Rollers guide the rubber track and carry the machine on it. Measure from the roller's centre along its axis.

It turns on a fixed axle, 20.6 mm in the middle, with two 6004 bearings (20 × 42 × 12) whose inner faces are 26 from the centre. Outside each bearing sits a 35 × 42 × 4 lip seal. The frame's side plates are 44.45 from the centre on both sides. The track's running surface passes 34 from the axis. Its guide horns stand 17 high towards the axis and occupy 10 to 21 from the centre, on both sides; the roller must run on the track outside them.

Usual load is 470 N. On a stone one roller can take half the laden machine, 1,880 N. It works in mud and grit, at walking pace. Quantity: 600 a year.

Two treads with a waist between them straddle the horns. The treads are 68 in diameter and start 24 from the centre. The waist is 30 in diameter, so the horns' tips pass it with 2 mm to spare, and its steep flanks keep a little over 1 mm beside them.

Each tread lies over its own bearing, so the load goes straight from track to bearing and the waist only ties the halves together. With a 23 mm bore it keeps 3.5 mm of wall.

I turn it from C45 bar, whose hard-wearing surface suits grit better than mild steel. One chucking makes the treads, waist, bore and first seat; the second seat follows after parting off.

The outer rings turn under the load, so they are pressed into 41.98 seats. A 36 mm relief at the shoulder lets only the outer ring touch. Each seat is 16.45 deep, for bearing and seal with a little over. The length is 84.9, which leaves 2 mm to each side plate.

The model, in build123d:

```python
"""Roller."""

from math import acos, sin, tan
from build123d import *

BEAM_W = 88.9
CHEEK_IN = BEAM_W / 2
ROLLER_D, ROLLER_WAIST, WHEEL_BORE = 68, 30, 23
WAIST_HALF, FLANK = 22, 2
WHEEL_HALF, SEAT_Z, WHEEL_SEAT = CHEEK_IN - 2, 26, 41.98  # N7: the outer rings turn, and are pressed in
SEAT_RELIEF_D, SEAT_RELIEF = 36, 0.8  # the shoulder touches the outer ring only


def rounded_path(points, radii, closed=False):
    """Lines through the points, with an arc of the given radius at each corner."""
    points, ends, edges = [Vector(p) for p in points], [], []
    for k, (p, r) in enumerate(zip(points, radii)):
        if not r or not closed and k in (0, len(points) - 1):
            ends.append((p, None, p))
            continue
        a, b = (points[k - 1] - p).normalized(), (points[(k + 1) % len(points)] - p).normalized()
        half = acos(a.dot(b)) / 2
        ends.append((p + a * (r / tan(half)), p + (a + b).normalized() * (r / sin(half) - r), p + b * (r / tan(half))))
    for k, (start, middle, end) in enumerate(ends):
        if middle is not None:
            edges.append(Edge.make_three_point_arc(start, middle, end))
        following = ends[(k + 1) % len(ends)][0]
        if (closed or k < len(ends) - 1) and (following - end).length > 1e-6:
            edges.append(Edge.make_line(end, following))
    return edges


def outline(corners):
    """A face through corners (x, y) or (x, y, radius)."""
    face = Face(Wire(rounded_path([c[:2] for c in corners], [c[2] if len(c) > 2 else 0 for c in corners], closed=True)))
    return face if face.normal_at().Z > 0 else -face


def both_ways(half):
    """A profile (r, z) for z > 0, continued by its mirror image."""
    return half + [(r, -z, *radius) for r, z, *radius in half[::-1]]


def turned(profile, mode=Mode.ADD):
    """A profile (r, z) revolved about z."""
    revolve(Plane.XZ * outline(profile), axis=Axis.Z, mode=mode)


def bearing_seats():
    """The stepped bore of a wheel, from the middle to one face."""
    seat, relief = WHEEL_SEAT / 2, SEAT_RELIEF_D / 2
    return [(WHEEL_BORE / 2, SEAT_Z - SEAT_RELIEF), (relief, SEAT_Z - SEAT_RELIEF), (relief, SEAT_Z), (seat, SEAT_Z), (seat, WHEEL_HALF - 0.5), (seat + 0.5, WHEEL_HALF)]


r = ROLLER_D / 2
with BuildPart() as piece:
    turned(both_ways([*bearing_seats(), (r - 1.5, WHEEL_HALF), (r, WHEEL_HALF - 1.5), (r, WAIST_HALF + FLANK), (ROLLER_WAIST / 2, WAIST_HALF)]))

result = piece.part
```
